The lifting ram of a floor jack runs in this part. Measured from its rear end, the valve block offers a 55 mm bore for the first 10 mm and then an M58 × 1.5 thread up to 25 mm. At the front a nut with the same thread covers the last 15 mm and stops the piston with 143 kN. The piston is 44.9 mm in diameter and 50 mm long, travels 101 mm, and has its seal in its rear 14 mm and its guide land up to 27 mm. Oil behind it reaches 90 MPa; oil ahead of it must pass freely into a reservoir tube of 72 mm bore that surrounds this part. 20,000 a year are needed.

Piston and travel add up to a length of 151 mm. The bore is 45 mm and the outside 58 mm, so one size serves both threads. The highest mean hoop stress past the seal is in the 55 mm pilot, whose wall is 5 mm: 90 × 45 / (2 × 5) = 405 MPa, before any help from the block round it. S355 would yield; hardened and tempered 42CrMo4 tube does not.

The pilot carries a groove for an O-ring and a backup ring, and the tube bottoms steel on steel in the block.

Over the last 20 mm the bore opens to 46.5 mm. Six 3 mm vents lie there, 18 mm from the mouth: behind the nut's thread, and beyond the seal and the land even at full travel, so no seal crosses a hole. The opened mouth also leads the seal in. The tube is turned, drilled and honed.

The part in FreeCAD (millimetres):

```python
"""Cylinder."""

import FreeCAD as App
import Part
from FreeCAD import Vector

PILOT_D = 55
PILOT_L = 10
BORE = 45
CYLINDER_D = 58
CYLINDER_L = 151
MOUTH_D, MOUTH_L, VENT_D, VENT_AT = 46.5, 20, 3, 18  # the vents lie all round the mouth, where no seal touches: the rod side is part of the reservoir

PILOT_GROOVE = (51.8, 2.3, 6.5)

pilot, mouth = PILOT_D - 0.05, CYLINDER_L - MOUTH_L
groove_d, groove_start, groove_end = PILOT_GROOVE

profile = [
    Vector(BORE / 2, 0, 0),
    Vector(pilot / 2 - 0.5, 0, 0),
    Vector(pilot / 2, 0, 1),
    Vector(pilot / 2, 0, groove_start),
    Vector(groove_d / 2, 0, groove_start),
    Vector(groove_d / 2, 0, groove_end),
    Vector(pilot / 2, 0, groove_end),
    Vector(pilot / 2, 0, PILOT_L),
    Vector(CYLINDER_D / 2, 0, PILOT_L + 1.5),
    Vector(CYLINDER_D / 2, 0, CYLINDER_L - 1),
    Vector(CYLINDER_D / 2 - 1, 0, CYLINDER_L),
    Vector(MOUTH_D / 2, 0, CYLINDER_L),
    Vector(MOUTH_D / 2, 0, mouth),
    Vector(BORE / 2, 0, mouth - 2.5),
]
face = Part.Face(Part.makePolygon(profile + [profile[0]]))
cylinder = face.revolve(Vector(0, 0, 0), Vector(0, 0, 1), 360)

# each drilling crosses the mouth and makes two opposite vents
vent = Part.makeCylinder(
    VENT_D / 2,
    2 * CYLINDER_D,
    Vector(-CYLINDER_D, 0, CYLINDER_L - VENT_AT),
    Vector(1, 0, 0),
)
for a in range(30, 180, 60):
    cylinder = cylinder.cut(vent.rotated(Vector(0, 0, 0), Vector(0, 0, 1), a))

result = cylinder
Part.show(result)
```
